- Job: closes the load end of a servo motor, carries its front bearing and bolts the motor to a machine.
- Datum: the machine's mounting face, z = 0; z runs into the motor.
- Machine: 100 mm bolt circle, four M6 bolts on the diagonals; recess for an 80 j6 pilot, 3 mm deep; 100 mm square free.
- Bearing: 17 x 47 x 14 at z 8 to 22, held both ways; room for a 47 x 7 shaft seal in front.
- Housing: end face at z 9.9, bore 79, sealed against dust; M4 threads at (23, 40) and every quarter turn from there. Screw heads, 4 high, stay behind the mounting face.
- Winding: resin begins at z 24.5 inside radius 28, and at z 23 outside it.
- Loads: 537 N radial and 190 N axial at the bearing, 11.1 Nm, about 110 °C.
- 8,000 a year.

Pilot and bearing must share one axis, and 8,000 a year pays for a die. So this is an A380 casting whose pilot, mounting face and bearing seat are turned in one chucking.

The flange is 89.4 mm square. Four edge notches, 6.4 mm deep, sink the screw heads 2.4 mm below the face and leave lugs 3.5 mm thick. Between hub and pilot lie four pockets, with ribs on the diagonals, in line with the bolts. The ribs are cored from behind to walls of about 4 mm, since solid ones would shrink and leave pores.

The seat is bored 0.03 mm under the bearing. In 100 K aluminium grows away from steel by 0.05 mm here, so the fit alone cannot hold. A 42 mm lip stops the bearing behind, and a retaining-ring groove stops it in front. The bore runs on forward at full size, which leaves 8 mm for a seal. A 5 mm spigot with an O-ring groove enters the housing.

The part in FreeCAD (millimetres):

```python
"""Front shield."""

import math
import FreeCAD as App
import Part
from FreeCAD import Vector

STOCK = 0.5  # on cast faces that are machined
LEAD = 0.5  # lead-in chamfers
SLIP = 0.04
SEAT_GRIP = 0.03  # the front bearing is shrunk in with retaining compound, which bears 3 MPa at 100 K and stops creep and end float
GLAND_W = 2
GLAND_DEPTH = 1.2
CLEAR = {2: 2.2, 3: 3.4, 4: 4.5}
FLANGE, FLANGE_T, FLANGE_R = 89.4, 9.9, 7
BOLT_CIRCLE, BOLT_HOLE = 100, 7
PILOT_D, PILOT_BORE, PILOT_H = 80, 71, 2.7
HUB_D, HUB_PROUD, HUB_END, HUB_LIP_D = 53, 2, 24, 42
RIB_W, POCKET_DEPTH, SHIELD_WALL = 21, 12, 3  # four ribs on the diagonals, cored from behind
MARK_D, MARK_CIRCLE, MARK_SPREAD = 4.5, 62, 10  # ejector marks on the ribs
RIB_STEP_D, RIB_STEP_H = 56.6, 0.6  # a low step where each rib meets the hub
NOTCH_DEPTH, NOTCH_R, NOTCH_FROM, NOTCH_TO = 6.4, 4, 13.5, 29
TIE_NEAR = 23
TIE_FAR = 40
FRONT_TIES = [(TIE_NEAR, TIE_FAR), (TIE_FAR, -TIE_NEAR), (-TIE_NEAR, -TIE_FAR), (-TIE_FAR, TIE_NEAR)]
SPIGOT_L, FRONT_REGISTER = 5, 79
CORE_OUT, CORE_OUT_ANGLE = 6.4, 32  # blind pockets that thin out the casting's heavy places
CORE_SLOT_R, CORE_SLOT_W, CORE_SLOT_L, CORE_SLOT_FROM, CORE_SLOT_SPAN = 41.4, 2.3, 6, -16, 65  # behind the flange
FRONT_BEARING, FRONT_BEARING_AT = (17, 47, 14), 8  # 6303; room for a 17 x 47 x 7 shaft seal in front of it
BORE_GROOVE_D = 49.5
BORE_GROOVE_W = 1.85
COLLAR_AT = FRONT_BEARING_AT + FRONT_BEARING[2]


def polar(radius, angle):
    return radius * math.cos(math.radians(angle)), radius * math.sin(math.radians(angle))


def around(shape):
    """Four copies about the axis."""
    return [shape.rotated(Vector(0, 0, 0), Vector(0, 0, 1), angle) for angle in range(0, 360, 90)]


def outline(points, z=0, offset=0):
    """A closed outline through (x, y) or (x, y, corner radius); a convex one can be offset outwards."""
    corners = []
    for i, (x, y, *radius) in enumerate(points):
        before, after = points[i - 1], points[(i + 1) % len(points)]
        corner = Vector(x, y, z)
        a = (Vector(before[0], before[1], z) - corner).normalize()
        b = (Vector(after[0], after[1], z) - corner).normalize()
        angle = a.getAngle(b)
        corner = corner - (a + b) * (offset / math.sin(angle))
        if radius:
            r = radius[0] + offset
            inward = (a + b).normalize()
            length = r / math.tan(angle / 2)
            middle = corner + inward * (r / math.sin(angle / 2) - r)
            corners.append((corner + a * length, middle, corner + b * length))
        else:
            corners.append((corner,))
    edges = []
    for i, corner in enumerate(corners):
        edges.append(Part.LineSegment(corners[i - 1][-1], corner[0]).toShape())
        if len(corner) == 3:
            edges.append(Part.Arc(*corner).toShape())
    return Part.Wire(edges)


def section(points):
    """A solid of revolution from half a section through the axis, from (radius, z)."""
    wire = outline(points)
    wire.rotate(Vector(0, 0, 0), Vector(1, 0, 0), 90)
    return Part.Face(wire).revolve(Vector(0, 0, 0), Vector(0, 0, 1), 360)


def tapered(profile, z0, z1, taper):
    """A solid from profile(z, offset) at z0, narrowing towards z1."""
    offset = -abs(z1 - z0) * math.tan(math.radians(taper))
    return Part.makeLoft([profile(z0, 0), profile(z1, offset)], True, True)


def spigot(d, root, way, length=SPIGOT_L):
    """From the tip of a spigot to its root: lead-in and diameter."""
    r, tip = (d - SLIP) / 2, root + way * length
    return [(r - LEAD, tip), (r, tip - way * LEAD), (r, root)]


def gland(d, root, way):
    """Root radius and flanks of a spigot's O-ring groove."""
    return d / 2 - GLAND_DEPTH, *sorted((root + way * 1.5, root + way * (1.5 + GLAND_W)))


def groove(radius, z0, z1, to):
    return section([(radius, z0), (to, z0), (to, z1), (radius, z1)])


SHIELD_FRONT = [(PILOT_D / 2 - LEAD, -PILOT_H), (PILOT_D / 2, LEAD - PILOT_H), (PILOT_D / 2, 0)]
SHIELD_BACK, SHIELD_GLAND = spigot(FRONT_REGISTER, FLANGE_T, 1), gland(FRONT_REGISTER, FLANGE_T, 1)
FRONT_SEAT_R = (FRONT_BEARING[1] - SEAT_GRIP) / 2
SHIELD_BORE = [(FRONT_SEAT_R + LEAD, -HUB_PROUD), (FRONT_SEAT_R, LEAD - HUB_PROUD), (FRONT_SEAT_R, COLLAR_AT), (HUB_LIP_D / 2, COLLAR_AT), (HUB_LIP_D / 2, HUB_END)]
SWING = FLANGE * 0.7  # radius that clears the casting's corners


def between_rings(z, bar, beside, grow=0, offset=0):
    """The room between hub and pilot, beside or on a diagonal bar, drawn about the x axis."""
    outer, inner, r = (PILOT_BORE - 0.6) / 2, (HUB_D + 0.6 + grow) / 2, 1.5
    far, near = outer - r, inner + r  # radii to the centres of the corner arcs
    if beside:
        side = 135
        a, b = (45 - math.degrees(math.asin((bar / 2 + r) / radius)) for radius in (far, near))
    else:
        side = 90
        a, b = (math.degrees(math.asin((bar / 2 - r) / radius)) for radius in (far, near))

    def on_corner(radius, angle, direction):
        return Vector(*polar(radius, angle), z) + Vector(*polar(r + offset, direction), 0)

    top = [on_corner(far, a, direction) for direction in (a, (a + side) / 2, side)]
    top += [on_corner(near, b, direction) for direction in (side, (side + b + 180) / 2, b + 180)]
    low = [Vector(p.x, -p.y, z) for p in top]
    curves = [
        Part.Arc(low[0], Vector(outer + offset, 0, z), top[0]),
        Part.Arc(top[0], top[1], top[2]),
        Part.LineSegment(top[2], top[3]),
        Part.Arc(top[3], top[4], top[5]),
        Part.Arc(top[5], Vector(inner - offset, 0, z), low[5]),
        Part.Arc(low[5], low[4], low[3]),
        Part.LineSegment(low[3], low[2]),
        Part.Arc(low[2], low[1], low[0]),
    ]
    return Part.Wire([curve.toShape() for curve in curves])


def core_slot(z, offset=0):
    """An arc slot with round ends."""
    r = CORE_SLOT_W / 2 + offset
    start, end = CORE_SLOT_FROM, CORE_SLOT_FROM + CORE_SLOT_SPAN
    middle = (start + end) / 2

    def at(radius, angle):
        return Vector(*polar(radius, angle), z)

    outer, inner = CORE_SLOT_R + r, CORE_SLOT_R - r
    start_tip = at(CORE_SLOT_R, start) + Vector(*polar(r, start - 90), 0)
    end_tip = at(CORE_SLOT_R, end) + Vector(*polar(r, end + 90), 0)
    curves = [
        Part.Arc(at(outer, start), at(outer, middle), at(outer, end)),
        Part.Arc(at(outer, end), end_tip, at(inner, end)),
        Part.Arc(at(inner, end), at(inner, middle), at(inner, start)),
        Part.Arc(at(inner, start), start_tip, at(outer, start)),
    ]
    return Part.Wire([curve.toShape() for curve in curves])


def front_shield_casting():
    back, web, seat = FLANGE_T + STOCK, POCKET_DEPTH + SHIELD_WALL + STOCK, FRONT_BEARING[1] / 2 - STOCK
    near, far, step = TIE_NEAR + NOTCH_R, TIE_FAR - NOTCH_R, -STOCK - RIB_STEP_H
    half = FLANGE / 2
    square = [(-half, -half, FLANGE_R), (half, -half, FLANGE_R), (half, half, FLANGE_R), (-half, half, FLANGE_R)]
    part = tapered(lambda z, offset: outline(square, z, offset), back, -STOCK, 1)
    part = part.fuse(section([(PILOT_BORE / 2, -STOCK), (PILOT_BORE / 2 + 0.2, -PILOT_H), (PILOT_D / 2 + STOCK, -PILOT_H), (PILOT_D / 2 + STOCK + 0.1, -STOCK)]))
    part = part.fuse(section([(0, -HUB_PROUD), (HUB_D / 2 - 0.2, -HUB_PROUD), (HUB_D / 2, -STOCK), (HUB_D / 2, back), (FRONT_REGISTER / 2 + STOCK + 0.2, back), (FRONT_REGISTER / 2 + STOCK, web),
                              (HUB_D / 2 + 0.8, web, 0.8), (HUB_D / 2 + 0.5, HUB_END, 1), (0, HUB_END)])).removeSplitter()
    part = part.cut(section([(0, -HUB_PROUD), (seat + 0.2, -HUB_PROUD), (seat - 0.3, COLLAR_AT - STOCK), (HUB_LIP_D / 2 - STOCK, COLLAR_AT - STOCK), (HUB_LIP_D / 2 - STOCK - 0.1, HUB_END), (0, HUB_END)]))
    part = part.fuse(section([(HUB_D / 2 - 1, -STOCK), (HUB_D / 2 - 1, step), (RIB_STEP_D / 2 - 0.2, step), (RIB_STEP_D / 2, -STOCK)])).removeSplitter()

    pocket = tapered(lambda z, offset: between_rings(z, RIB_W, True, 0, offset), step, POCKET_DEPTH, 3)
    tools = around(pocket)
    core = tapered(lambda z, offset: between_rings(z, RIB_W - 2 * SHIELD_WALL, False, 3, offset), web, SHIELD_WALL - STOCK, 3)
    tools += around(core.rotated(Vector(0, 0, 0), Vector(0, 0, 1), 45))
    for side in (1, -1):
        tools += around(Part.makeCylinder(MARK_D / 2, 0.2, Vector(*polar(MARK_CIRCLE / 2, 45 + side * MARK_SPREAD), -STOCK)))
    notch = [(NOTCH_FROM - 1.5, FLANGE / 2 + 2), (TIE_NEAR - 2.2, far, NOTCH_R - 0.2), (near, far, NOTCH_R - 0.2), (NOTCH_TO, FLANGE / 2 + 2)]
    tools += around(tapered(lambda z, offset: outline(notch, z, offset), NOTCH_DEPTH, -STOCK, -2))
    tools += around(tapered(core_slot, back, back - CORE_SLOT_L, 2.5))
    tools += around(Part.makeCone(CORE_OUT / 2 - 0.4, CORE_OUT / 2, CORE_SLOT_L, Vector(*polar(CORE_SLOT_R + CORE_OUT / 2 - 0.2, CORE_OUT_ANGLE), back - CORE_SLOT_L)))
    bolt = polar(BOLT_CIRCLE / 2, 45)
    tools += around(Part.makeCone(BOLT_HOLE / 2 - 0.9, BOLT_HOLE / 2 - 0.3, back + STOCK, Vector(*bolt, -STOCK)))
    tools += around(Part.makeCone(BOLT_HOLE / 2 - LEAD, BOLT_HOLE / 2 + LEAD + STOCK, 2 * LEAD + STOCK, Vector(*bolt, back - 2 * LEAD - STOCK)))
    for tool in tools:
        part = part.cut(tool)
    return part.removeSplitter()


part = front_shield_casting()
part = part.cut(section([*SHIELD_FRONT, (SWING, 0), (SWING, -PILOT_H)]))
part = part.cut(section([(PILOT_BORE / 2, FLANGE_T + SPIGOT_L), *SHIELD_BACK, (SWING, FLANGE_T), (SWING, HUB_END), (PILOT_BORE / 2, HUB_END)]))
part = part.cut(groove(*SHIELD_GLAND, SWING))
part = part.cut(section([(0, -HUB_PROUD), *SHIELD_BORE, (0, HUB_END)]))
part = part.cut(groove(BORE_GROOVE_D / 2, FRONT_BEARING_AT - BORE_GROOVE_W, FRONT_BEARING_AT, 0))

bolt = polar(BOLT_CIRCLE / 2, 45)
through = HUB_END + 2 * PILOT_H
holes = around(Part.makeCylinder(BOLT_HOLE / 2, through, Vector(*bolt, -2 * PILOT_H)))
holes += around(Part.makeCone(BOLT_HOLE / 2 + LEAD, BOLT_HOLE / 2, LEAD, Vector(*bolt, 0)))
holes += [Part.makeCylinder(CLEAR[4] / 2, through, Vector(x, y, -2 * PILOT_H)) for x, y in FRONT_TIES]
for hole in holes:
    part = part.cut(hole)

result = part.removeSplitter()
Part.show(result)
```
